A camera housing that tilts under water, down to 100 m, ends in a stainless 304 tube 47.6 mm across with a 1.5 mm wall; this cap closes that end and forms one of the housing's two pivots. Measured outward from the tube's end face, a fixed cheek stands at 12.5 mm with a 1 mm friction washer of 20 mm diameter before it, and an M6 bolt through the cheek pulls the cap against the washer with about 650 N, reaching 7.2 mm past it. A stop pin 7.94 mm across and 11 mm long, parallel to the pivot and 17 mm from it, must end at 12 mm; 100 a year.

It is welded to 304 tube, so it is 304 as well, turned from bar. A 3 mm spigot with 0.1 mm of room a side centres it in the tube, and a 3 mm lid flush with the tube's outside gives the weld its edge.

The boss is 20 mm across, like the washer, and ends at 11.5 mm, which leaves the washer's 1 mm before the cheek.

The bolt must not open the housing to the sea. Its hole is blind, 9.5 mm deep for 7.2 mm of bolt, and 5 mm of metal remain behind it.

The stop pin stands in an 8 mm seat, 2 mm deep in the lid, where it is located before welding. Four of the 6 mm are left under it. The 1.5 mm tube hardly keeps the plate's edge from turning, so at 1.0 MPa the 6 mm plate sees about 1.24 × (22/6)² = 17 MPa, where 304 yields at about 200.

CAD program (build123d, mm):

```python
"""Clamp cap."""

from build123d import *

EDGE = 0.5
STOP_R = 17
STOP_DEPTH = 2
STOP_SEAT_D = 8
TEE_R = 47.625 / 2
PIVOT_WALL = 1.5
LID_T = 3
LID_SPIGOT = 3
BOSS_R = 10
BOSS_L = 11.5


def holes(places, d, depth, pointed=False):
    """Holes that enter at each place and run down its -z; pointed ones show the drill's cone."""
    with Locations(*places):
        add(turned([(0, 0), (0, -depth - 0.3 * d * pointed), (d / 2, -depth), (d / 2, 0)]), mode=Mode.SUBTRACT)


def half_section(points):
    """The sketch of a turned piece from (radius, z); a third number is the radius of the arc that leads to its point."""
    with BuildSketch(Plane.XZ) as sketch:
        with BuildLine():
            for a, b in zip(points, points[1:] + points[:1]):
                RadiusArc(a[:2], b[:2], -b[2]) if len(b) > 2 else Line(a[:2], b[:2])
        make_face()
    return sketch.sketch


def turned(points):
    with BuildPart() as piece:
        revolve(half_section(points), Axis.Z)
    return piece.part


def pivot_lid(end):
    r = TEE_R - PIVOT_WALL - 0.1
    return [(r - EDGE, -LID_SPIGOT), (r, EDGE - LID_SPIGOT), (r, 0), (TEE_R, 0), (TEE_R, LID_T - 1), (TEE_R - 1, LID_T), (BOSS_R, LID_T), (BOSS_R, end - EDGE), (BOSS_R - EDGE, end)]


CLAMP_CAP_PROFILE = [(0, -LID_SPIGOT), *pivot_lid(BOSS_L), (0, BOSS_L)]
CLAMP_CAP_TAP, STOP_PIN_HOLE = 9.5, Pos(STOP_R, 0, LID_T)

with BuildPart() as cap:
    revolve(half_section(CLAMP_CAP_PROFILE), Axis.Z)
    holes([Pos(0, 0, BOSS_L)], 6, CLAMP_CAP_TAP)
    holes([STOP_PIN_HOLE], STOP_SEAT_D, STOP_DEPTH)

result = cap.part
```
